Inside a fire nozzle, a steel spider 72.6 mm across must stay pressed forward on a shoulder of the barrel, even with the water off. Behind it is the flat end of the supply tube, of 64 mm bore, and both lie in a 73 mm bore. The barrel screws up hard on another part before it reaches the spider, so the space left between tube and spider is 5 mm, give or take the tolerances of four pieces. This part fills that space, in water at 8 bar. Thirty are needed a year.

A metal ring would have to match the gap exactly: too thick and the barrel's thread would clamp here instead of on its proper seat, too thin and the spider would rattle. A soft ring takes up the tolerances.

It is cut from 6 mm EPDM sheet, which lasts in water. Squeezed to 5 mm, it gives up a sixth of its thickness, so it still presses if the gap comes out a few tenths large. With the water on, the flow pushes the spider the same way and the ring has little to do.

The outside is 72.6 mm, an easy fit in the 73 mm bore. The inside is 64 mm, in line with the waterway; once it fills the bore, the rubber can only bulge inward, by less than 1 mm.

The part in CadQuery (millimetres):

```python
"""Spider washer. Presses the spider on the barrel's shoulder, as the water does, so that the barrel's thread clamps only the part that the barrel screws up on"""

import cadquery as cq

WAY = 64  # clear bore of the waterway
SPIDER_D = 73
SPIDER_WASHER = 6


washer = (
    cq.Workplane("XY")
    .circle((SPIDER_D - 0.4) / 2)
    .circle(WAY / 2)
    .extrude(SPIDER_WASHER)
)

result = washer
```
